Two small coil springs hold a robot's front bumper out, and they need something fixed to push against.

Datum: the chassis plate's underside, on the middle line, at the row of two M4 threads (x ±12). Sizes in mm.
- Springs: axes at x ±12, 15 below the plate, pointing forward; 7.5 outside, 5.9 inside.
- The bumper's pad stands 37.85 ahead of the threads, and the springs are 24 long there. It travels 4 rearward.
- Force: 13 N for the pair at rest, 22 N with the bumper pressed home.
- The springs must not slip sideways.
- Switches stand on both sides, from x ±24 outward.
- Splashes from mopped floors.
- Fitted from below; 1,000 needed each year.

The springs push horizontally and the threads face down, so an angle with one bend is enough. It is laser cut from 2.28 mm mild steel, tumbled and zinc-plated.

The front face of the web stands 13.85 mm ahead of the screws. That leaves exactly the springs' 24 mm to the bumper's pad. Two 5 mm holes in the web take pressed-in M5 studs, which fit inside the 5.9 mm coils and keep them in line.

The web hangs 24 mm below the plate, 9 mm past the spring axes. The full 22 N at 15 mm gives 0.33 N m, or about 9 MPa across the 44 mm width, so strength does not set the gauge. The width ends 2 mm short of the switches on each side. The foot runs rearward, away from the moving bumper, with two 4.5 mm holes.

The part in FreeCAD (millimetres):

```python
"""Bumper bracket, drawn where it stands in the robot: the brief's datum is at (0, -210, 70), forward is -Y and up is +Z."""

import math

import FreeCAD as App
import Part
from FreeCAD import Vector

LIGHT = 2.28
CLEAR = {2: 2.4, 3: 3.4, 4: 4.5, 5: 5.5, 6: 6.6, 8: 9}  # clearance holes
BUMPER_TRAVEL = 4
BUMPER_PAD_Y = -244
CHASSIS_Z = 70
BUMPER_SPRING_X = 12
BUMPER_SPRING_Z = 55
BUMPER_SPRING_L = 24
BUMPER_WEB_Y, BUMPER_FOOT_Y = BUMPER_PAD_Y - BUMPER_TRAVEL + 0.15 + BUMPER_SPRING_L, -210
X, Y, Z = Vector(1, 0, 0), Vector(0, 1, 0), Vector(0, 0, 1)


def folded(foot_end, web_y, top, web_end, t, width, corner=3):
    """A strip of sheet with a foot and a web, bent to an inside radius of its thickness, and centred on the YZ plane."""
    x = -width / 2
    centre = Vector(x, web_y + 2 * t, top - 2 * t)
    middle = Vector(0, -math.sqrt(0.5), math.sqrt(0.5))
    outer = [centre + Z * (2 * t), centre + middle * (2 * t), centre - Y * (2 * t)]
    inner = [centre - Y * t, centre + middle * t, centre + Z * t]
    section = Part.Wire([
        Part.LineSegment(Vector(x, foot_end, top), outer[0]).toShape(),
        Part.Arc(*outer).toShape(),
        Part.makePolygon([outer[2], Vector(x, web_y, web_end), Vector(x, web_y + t, web_end), inner[0]]).Edges[0],
        Part.LineSegment(Vector(x, web_y, web_end), Vector(x, web_y + t, web_end)).toShape(),
        Part.LineSegment(Vector(x, web_y + t, web_end), inner[0]).toShape(),
        Part.Arc(*inner).toShape(),
        Part.LineSegment(inner[2], Vector(x, foot_end, top - t)).toShape(),
        Part.LineSegment(Vector(x, foot_end, top - t), Vector(x, foot_end, top)).toShape(),
    ])
    strip = Part.Face(section).extrude(X * width)
    return strip.makeFillet(corner, across_sheet(strip, t))


def across_sheet(part, t):
    """The corners of a sheet piece's outline."""
    return [edge for edge in part.Edges if isinstance(edge.Curve, Part.Line) and abs(edge.Length - t) < 1e-4]


SIDES = (-1, 1)

BUMPER_FOOT_SCREWS = [(side * BUMPER_SPRING_X, BUMPER_FOOT_Y) for side in SIDES]

bracket = folded(BUMPER_FOOT_Y + 9, BUMPER_WEB_Y, CHASSIS_Z, BUMPER_SPRING_Z - 9, LIGHT, 2 * BUMPER_SPRING_X + 20)
for x, y in BUMPER_FOOT_SCREWS:
    bracket = bracket.cut(Part.makeCylinder(CLEAR[4] / 2, LIGHT + 2, Vector(x, y, CHASSIS_Z + 1), -Z))
for side in SIDES:
    at = Vector(side * BUMPER_SPRING_X, BUMPER_WEB_Y - 1, BUMPER_SPRING_Z)
    bracket = bracket.cut(Part.makeCylinder(2.5, LIGHT + 2, at, Y))

result = bracket
Part.show(result)
```
